Each rear castor of our medical cart must stand outside the cabinet, 75 mm beyond the nearest bolt in the floor plate. Design the arm between them; we build 600 a year.

Datum: castor stem axis, z = 0 at the castor's seat, x outward. The stem is M12, 20 mm long, pointing up. The steel plate's underside is at z = 52, with M8 threads 12 mm deep at x = −75 and −115, and a locating slot 12.4 × 28.8 mm (the long side across the arm) at x = −95. A plastic foot covers the arm. Its opening toward the plate is 64.8 × 28.8 mm, centred on x = −95; its inner roof is at z = 49.5 as far out as x = −55, then falls to about 25 at x = 14. People tread on that foot, so give it support.

The castor is rated at 1,000 N. Its wheel trails 32 mm off the stem's axis, in any direction, and strikes door sills. Floors are mopped wet.

A bar 28 mm wide fits the foot's opening and is milled from 6061-T6, then tumbled; the bare alloy stands wet floors. At 600 a year a forging die would save little on so plain a profile.

The arm is cranked: its pad lies against the plate at z = 52, its tip comes down to the castor at z = 0. The pad is 28 mm thick, so a standard M8 × 40 screw fills the plate's 12 mm of thread exactly.

The worst section is at the outer bolt, where a 9 mm hole leaves 19 mm of width. With the wheel trailing outward it sees 1,000 × (75 + 32) / (19 × 28² / 6) = 43 MPa, against a yield of about 240. The castor's whole 20 mm stem is engaged in the aluminium.

A 12 × 4 mm rib on the pad enters the slot and backs the screws when a sill slews the wheel. The sloping back runs just under the foot's roof, so a tread lands on metal.

The model, in CadQuery:

```python
"""Outrigger. A cranked bar that carries a rear castor outside the cabinet. A rib on its pad locates it in the base, and its sloping back bears the rear foot."""

import cadquery as cq

BASE_Z = 207
FOOT_WALL = 2.5
CASTOR_H = 155
FOOT_H = BASE_Z - CASTOR_H
OUTRIGGER_BOLTS = (-115, -75)
OUTRIGGER_PAD = (-127, -63)
OUTRIGGER_CRANK = (-60, -22)
OUTRIGGER_W = 28
OUTRIGGER_T = 28
OUTRIGGER_TIP_T = 24
RIB_W = 12
RIB_H = 4
REAR_FOOT_BROW = -55
COVER_GAP = 0.7
CLEAR = {3: 3.4, 4: 4.5, 5: 5.5, 6: 6.6, 8: 9, 12: 13.5}

RIB_X = sum(OUTRIGGER_PAD) / 2
OUTRIGGER_STEM_HOLE = 12

(heel, edge), tip, under, back = OUTRIGGER_PAD, OUTRIGGER_W / 2, FOOT_H - OUTRIGGER_T, FOOT_H - FOOT_WALL - COVER_GAP

# Corners of the bar (x, z, r), seen from the side
corners = [
    (heel, under, 1),
    (OUTRIGGER_CRANK[0], under, 12),
    (OUTRIGGER_CRANK[1], 0, 6),
    (tip, 0, 1),
    (tip, OUTRIGGER_TIP_T, 1),
    (REAR_FOOT_BROW, back, 6),
    (edge, back, 0),
    (edge, FOOT_H, 1),
    (heel, FOOT_H, 1),
]
part = (
    cq.Workplane("XZ")
    .polyline([(x, z) for x, z, r in corners])
    .close()
    .extrude(OUTRIGGER_W / 2, both=True)
)
for x, z, r in corners:
    if r:
        part = part.edges(cq.selectors.NearestToPointSelector((x, 0, z))).fillet(r)

rib = (
    cq.Workplane("XZ", origin=(RIB_X, 0, FOOT_H))
    .polyline([
        (RIB_W / 2, 0),
        (RIB_W / 2, RIB_H - 1),
        (RIB_W / 2 - 1, RIB_H),
        (1 - RIB_W / 2, RIB_H),
        (-RIB_W / 2, RIB_H - 1),
        (-RIB_W / 2, 0),
    ])
    .close()
    .extrude(OUTRIGGER_W / 2, both=True)
)
part = part.union(rib)

# Bolt holes through the pad, and the castor's stem hole through the tip
result = (
    part.copyWorkplane(cq.Workplane("XY", origin=(0, 0, FOOT_H)))
    .pushPoints([(x, 0) for x in OUTRIGGER_BOLTS])
    .hole(CLEAR[8])
    .pushPoints([(0, 0)])
    .hole(OUTRIGGER_STEM_HOLE)
)
```
